At the ends of two linear slides, a 2 mm sheet plate closes the dust cover, and small parts hold that plate upright on the slide's bed, two at each end, 160 a year in all. Taking the bed's end edge and top face as datum, with the rail's centre line as the middle, the bed offers two M5 threads 11 mm in and 8.5 mm to each side, and the plate hangs on one M6 screw in the middle, 15 mm up. A rail seat 23.3 mm wide and 2 mm deep runs out through the bed's end beneath the part, the rail itself stops at least 25 mm in, the space above is free to 56 mm, and the load is no more than a knock by hand.

The block only has to turn a screw direction through 90°, so it is a slice of 30 mm square aluminium bar, sawn 22 mm long, then drilled and tapped in a jig.

- **30 mm wide:** it bridges the 23.3 mm rail seat and stands on more than 3 mm of bed at each side. A narrower bar of 20 mm would drop into the seat.
- **22 mm long:** it ends flush with the bed and stays at least 3 mm clear of the rail.
- **30 mm high:** this puts the M6 thread in the middle of the face, 15 mm up.

The M6 hole runs right through between the two 5.5 mm upright holes, with 2.75 mm of metal on each side. Two M5 screws instead of one leave the middle free for that hole and keep the block from swivelling out of square with the bed's end. Tightening the plate's screw twists the block about the screw's own level axis, and the 30 mm wide foot, clamped to the bed, takes that.

The model, in build123d:

```python
"""End block."""

import math
from build123d import *

CLEAR = {3: 3.4, 4: 4.5, 5: 5.5, 6: 6.6, 8: 9, 10: 11}
END_BLOCK, END_BLOCK_SCREWS = (22, 30, 30), 17
DOWN = (Align.CENTER, Align.CENTER, Align.MAX)
CUT = Mode.SUBTRACT
ALONG_X = Rot(0, 90, 0)


def both(v):
    return -v, v


def grid(xs, ys, z=0):
    return [Pos(x, y, z) for x in xs for y in ys]


def lifted(places, by):
    return [p * Pos(0, 0, by) for p in places]


def block(xs, ys, zs, mode=Mode.ADD):
    with Locations((sum(xs) / 2, sum(ys) / 2, sum(zs) / 2)):
        Box(abs(xs[1] - xs[0]), abs(ys[1] - ys[0]), abs(zs[1] - zs[0]), mode=mode)


def drill(places, d, depth, point=False):
    with Locations(*places):
        Cylinder(d / 2, depth, align=DOWN, mode=CUT)
    if point:
        with Locations(*lifted(places, -depth)):
            Cone(0, d / 2, d / 2 / math.tan(math.radians(59)), align=DOWN, mode=CUT)


END_BLOCK_HOLES = grid([-END_BLOCK[0] / 2], both(END_BLOCK_SCREWS / 2))
END_PLATE_SCREW = Pos(0, 0, END_BLOCK[2] / 2) * ALONG_X

with BuildPart() as end:
    block((-END_BLOCK[0], 0), both(END_BLOCK[1] / 2), (0, END_BLOCK[2]))
    drill([END_PLATE_SCREW], 6, END_BLOCK[0])
    drill(lifted(END_BLOCK_HOLES, END_BLOCK[2]), CLEAR[5], END_BLOCK[2])

result = end.part
```
